Between the suction flange and the cylinder of a vacuum pump sits a chamber in which a spring-loaded disc valve works. Datum: centre of the cylinder's top face, z up.
- Below: port Ø46; M6 threads at x, y ±30; O-ring 65×2.
- Above: flange face at z 33 with a Ø34 throat; O-ring 65×2. Its four screws run past the chamber into the cylinder.
- Valve disc Ø46, underside at z 31.4 when shut. It drops 9 and must then be stopped by its hub, Ø19 × 0.8. Its stem is Ø5.9 and reaches 23 below the disc.
- Spring: inside Ø20, outside Ø21, standing at z 6, with only 0.11 N.
- Oil return: M10×1 banjo facing +y at (0, 46, 16), opening below the disc.
- No passage tighter than the throat.
- Vacuum, moist air and oil inside. 3,000 a year.

Chamber, bridge and valve guide are one A356 casting; 3,000 a year pay for a permanent mould. Joint faces, guide and oil port are machined.

A spring of 0.11 N cannot overcome a stem that binds. The guide is therefore reamed to Ø6, 0.1 over the stem, and square to the upper face. Its top at z 21.6 stops the disc after 9 mm. The bore goes right through, because the stem's tip then reaches below z 0.

The spring stands on a Ø23 foot, and a Ø19 step centres it. Foot and 7 mm bridge leave about 1,080 mm² of the port, against 908 in the throat. Round the open disc the chamber, just over Ø59, leaves about 1,090.

Both faces have grooves 1.5 deep, which squeeze the 2 mm O-rings by 25%. The screws pass in open flutes on the outside, formed by the mould, so no long holes are drilled and none needs sealing.

The model, in CadQuery:

```python
"""Inlet housing."""

from math import atan2, degrees, hypot, radians, tan
import cadquery as cq

AXIS_Z = 138
DRAFT, CAST_R = 1, 3
DIE_STOCK = 1.5
OIL_THREAD = (10, 1)
GROOVE_W = 2.7
GROOVE_DEPTH = 1.5
OFFSET = (-8, -6)  # of the bore from the shaft: 10 in all
BORE_Z = AXIS_Z + OFFSET[1]
PAD_H = 99
PORT_D = 46
INLET_Z = BORE_Z + PAD_H
INLET_D, INLET_H, INLET_EDGE_D, INLET_EDGE_R, FLUTE_W = 88, 33, 89.5, 3, 8.4
INLET_BORE, INLET_FLOOR, INLET_RING, BRIDGE_W, GUIDE_D, GUIDE_FOOT_D = 60, 6, 65, 7, 10, 23
INLET_SCREWS = [(x, y) for x in (-30, 30) for y in (-30, 30)]
DISC_T = 0.8
FACING_T = 0.8
STEM_D = 6
DISC_LIFT = 9
DISC_HUB_D = 19
DISC_HUB_T = 0.8
GUIDE_STEP = 2
RETURN_H, RETURN_FACE = 16, 46
CAP_Z = INLET_Z + INLET_H
DISC_Z = CAP_Z - FACING_T - DISC_T
GUIDE_H = DISC_Z - DISC_HUB_T - DISC_LIFT - INLET_Z


def level(z):
    """A horizontal workplane at height z."""
    return cq.Workplane("XY", origin=(0, 0, z))


def boss(z, d, length, draft):
    """A round boss on the axis; d holds at the top."""
    return level(z).circle(d / 2 + length * tan(radians(draft))).extrude(length, taper=draft)


def inlet_housing_casting():
    """Parted on the stock of its underside."""
    low, high = -DIE_STOCK, INLET_H + DIE_STOCK
    return_boss = (
        cq.Workplane("XY", origin=(0, RETURN_FACE + DIE_STOCK - 6, low))
        .placeSketch(cq.Sketch().rect(24, 12).vertices().fillet(2))
        .extrude(RETURN_H + 11 - low, taper=DRAFT)
        .faces(">Z").edges().fillet(0.8)
    )
    casting = (
        cq.Workplane("XZ")
        .polyline([
            (PORT_D / 2, low),
            (INLET_D / 2 + 0.5, low),
            (INLET_D / 2 - 0.5, high),
            (INLET_BORE / 2, high),
            (INLET_BORE / 2 - 1, INLET_FLOOR),
            (PORT_D / 2 + 0.3, INLET_FLOOR),
        ])
        .close()
        .revolve(360, (0, 0, 0), (0, 1, 0))
    )
    # the corner between the floor and the bore, then the outer edge of the top
    casting = casting.edges("%CIRCLE").edges(cq.selectors.RadiusNthSelector(2)).fillet(CAST_R)
    casting = casting.faces(">Z").edges(cq.selectors.RadiusNthSelector(-1)).fillet(4)
    # the root of the return boss, on the outside of the housing
    root = cq.selectors.BoxSelector((-14, 40, low - 1), (14, 44.2, 28), boundingbox=True)
    casting = casting.union(return_boss).edges(root).fillet(1.5)

    # bridge and guide of the check valve
    bridge = level(low).rect(PORT_D + 6, BRIDGE_W).extrude(INLET_FLOOR - low, taper=2 * DRAFT)
    guide = (
        boss(low, GUIDE_FOOT_D, INLET_FLOOR - low, 2 * DRAFT)
        .union(boss(0, DISC_HUB_D, INLET_FLOOR + GUIDE_STEP, 2 * DRAFT))
        .union(boss(0, GUIDE_D, GUIDE_H + DIE_STOCK, 2 * DRAFT))
    )
    # the guide's root on the hub is the second smallest circle
    guide = guide.edges("%CIRCLE").edges(cq.selectors.RadiusNthSelector(1)).fillet(1.5)
    casting = casting.union(bridge).union(guide)

    for x, y in INLET_SCREWS:  # open flutes for the screws
        flute = (
            level(low)
            .center(1.5 * x, 1.5 * y)
            .slot2D(hypot(x, y) + FLUTE_W, FLUTE_W, degrees(atan2(y, x)))
            .extrude(high - low, taper=-1.5 * DRAFT)
        )
        casting = casting.cut(flute)
    return casting


housing = inlet_housing_casting()

# joint faces, the lower with a rounded edge
envelope = level(0).circle(INLET_EDGE_D / 2).extrude(INLET_H).faces("<Z").edges().fillet(INLET_EDGE_R)
below = level(INLET_EDGE_R).circle(INLET_D).extrude(-INLET_H).cut(envelope)
above = level(INLET_H).circle(INLET_D).extrude(INLET_H)
housing = housing.cut(below).cut(above)

for z, way in ((0, -1), (INLET_H, 1)):
    groove = level(z).circle(INLET_RING / 2 + GROOVE_W).circle(INLET_RING / 2).extrude(-way * GROOVE_DEPTH)
    housing = housing.cut(groove)

# the valve's guide and the port of the oil return
housing = housing.cut(level(GUIDE_H).circle(GUIDE_FOOT_D / 2).extrude(DIE_STOCK))
housing = housing.cut(level(0).circle(STEM_D / 2).extrude(GUIDE_H))
port = cq.Workplane("XZ", origin=(0, RETURN_FACE, RETURN_H))
housing = housing.cut(port.circle(INLET_D / 2).extrude(-5))
housing = housing.cut(port.circle(OIL_THREAD[0] / 2).extrude(RETURN_FACE - PORT_D / 2))

result = housing
```
